A 5.65 m hollow beam carries a milling head that hangs in front of it and twists it with up to 1.5 kN m. Cross-walls inside must keep its section in shape.

Datum: lower front corner of the beam's inside, seen from the end.
- Inside: 290 mm deep and 350 mm high. The back wall rises 167.5 mm, then slopes forward to meet the top 144 mm from the front.
- The shell is 10 mm steel with inner bend radii of 15 mm. Its front is open until the cross-walls are in, then closed by a 20 mm plate.
- A bundle of cables and hoses up to 70 mm across runs from the right column to the beam's middle, through three of the cross-walls, 125 mm from the front and 110 mm up. It is drawn in after welding.
- Eight in each beam, 240 a year.

The wall has to follow the shell closely enough to be welded to it, so its outline is the shell's inside. A laser cuts that shape and the cable hole from 10 mm S235 in one pass, with no bending or machining.

Every corner has a 20 mm radius. The shell's bends are 15 mm inside, so the plate seats on the flat walls and does not ride up in the bends.

The cable hole is 130 mm across, centred on the bundle. It leaves 30 mm all round a 70 mm bundle for drawing lines through. The five walls that no line passes have it too, so that one shape serves all eight. Left sharp from the laser, the hole's edges would cut into the cables and hoses that are drawn over them and rest on them. Both edges are therefore rounded to 1 mm, by hand grinder before the wall is welded in. At least 45 mm of plate remains below the hole and 60 mm in front, so the wall stays a closed frame that resists the section's lozenging. The 10 mm thickness equals the shell's, which suits the fillet welds.

The part in CadQuery (millimetres):

```python
"""Beam diaphragm, seen from the end: x runs to the rear, y up.

The lower front corner of the beam's inside lies at x = -125, y = 10.
"""

import cadquery as cq

BEAM_Z = 2030
BEAM_TOP = 2400
BEAM_FRONT, BEAM_BACK, BEAM_RIDGE_Y, BEAM_KNEE_Z, BEAM_T, BEAM_FACE_T = -145, 175, 24, 2211, 10, 20
DIAPHRAGM_T = 10
DUCT = (0, 2150, 130)
DUCT_ROUND = 1  # on both edges of the cable hole, ground by hand before welding

BEAM_H = BEAM_TOP - BEAM_Z
BEAM_INSIDE = BEAM_FRONT + BEAM_FACE_T
BEAM_LINE = [
    (BEAM_INSIDE - BEAM_T, 0),
    (BEAM_BACK, 0),
    (BEAM_BACK, BEAM_KNEE_Z - BEAM_Z),
    (BEAM_RIDGE_Y, BEAM_H),
    (BEAM_INSIDE - BEAM_T, BEAM_H),
]

piece = (
    cq.Workplane("XY")
    .polyline(BEAM_LINE)
    .close()
    .offset2D(-BEAM_T)
    .extrude(DIAPHRAGM_T)
    .edges("|Z")
    .fillet(2 * BEAM_T)
)
piece = (
    piece.faces(">Z")
    .workplane(origin=(DUCT[0], DUCT[1] - BEAM_Z, 0))
    .hole(DUCT[2])
)
piece = piece.edges(cq.selectors.RadiusNthSelector(-1)).fillet(DUCT_ROUND)

result = piece
```
